Each of a toy robot's two ball-shaped leg pods has a round blue field on its outer side. This part is that field. It closes the pod over the wheel's axle and carries on the ball's shape.

Measured from the ball's centre, along the cap's axis:

- outer surface of the ball: radius 20.5 mm;
- round hole in the pod: 23.2 mm across;
- groove inside the hole: 25.2 mm across, from 13.27 to 14.47 mm;
- the pod is made of two shells, which close on a plane through this axis, so the groove is open during assembly;
- a 3 mm axle, 6.5 mm off the axis, can reach out to 13.15 mm.

It has no working load, but it hits the floor when the robot falls on its side, and a child must not be able to pick it out. 120,000 a year.

The two shells close round the cap, so it needs no screw, snap or glue. A flange 25 mm across and 1 mm thick lies in the 1.2 mm groove with 0.1 mm of play on every side. Once the shells are shut it can't be picked out.

The cap is moulded in blue ABS, which is tough in a fall and keeps its colour when scratched. Its outside is the same 20.5 mm sphere as the pod, cut to 23 mm across, so the surface runs on over the joint.

Inside it is hollowed to a 1.4 mm wall. That keeps the thickness even and gives the axle's end room if it moves outward. The flange starts at 13.37 mm, just clear of the axle. Both flange edges have 0.3 mm chamfers, which lead it into the first half of the groove. It is round and has no right way up, so it can be laid in at any angle.

The part in CadQuery (millimetres):

```python
"""Pod cap."""

import math
import cadquery as cq

DRAFT = 0.6
LEAD_IN = 0.3
POD_R = 20.5
POD_CAP_R = 11.5
CAP_FLANGE, CAP_DEPTH, CAP_WALL = 1, 3.6, 1.4  # flange behind the wall


def tan(degrees):
    return math.tan(math.radians(degrees))


def peg(at, d, length, draft=DRAFT):
    """A round post or core pin, d across at its start; a negative draft widens it."""
    return cq.Workplane(
        obj=cq.Solid.makeCone(d / 2, d / 2 - length * tan(draft), length, cq.Vector(*at))
    )


def cap_foot(ball_r, cap_r):
    """How far from the ball's centre a cap's flange begins."""
    return math.sqrt(ball_r ** 2 - cap_r ** 2) - CAP_DEPTH


ball_r = POD_R
cap_r = POD_CAP_R

foot = cap_foot(ball_r, cap_r)
dome = cq.Workplane("XY").sphere(ball_r).intersect(peg((0, 0, foot), 2 * cap_r, ball_r))
flange = (
    cq.Workplane("XY", origin=(0, 0, foot))
    .circle(cap_r + CAP_FLANGE)
    .extrude(CAP_FLANGE)
    .edges("%CIRCLE")
    .chamfer(LEAD_IN)
)
hollow = peg((0, 0, foot), 2 * (cap_r - CAP_WALL), ball_r, 1).intersect(
    cq.Workplane("XY").sphere(ball_r - CAP_WALL)
)

result = dome.union(flange).cut(hollow)
```
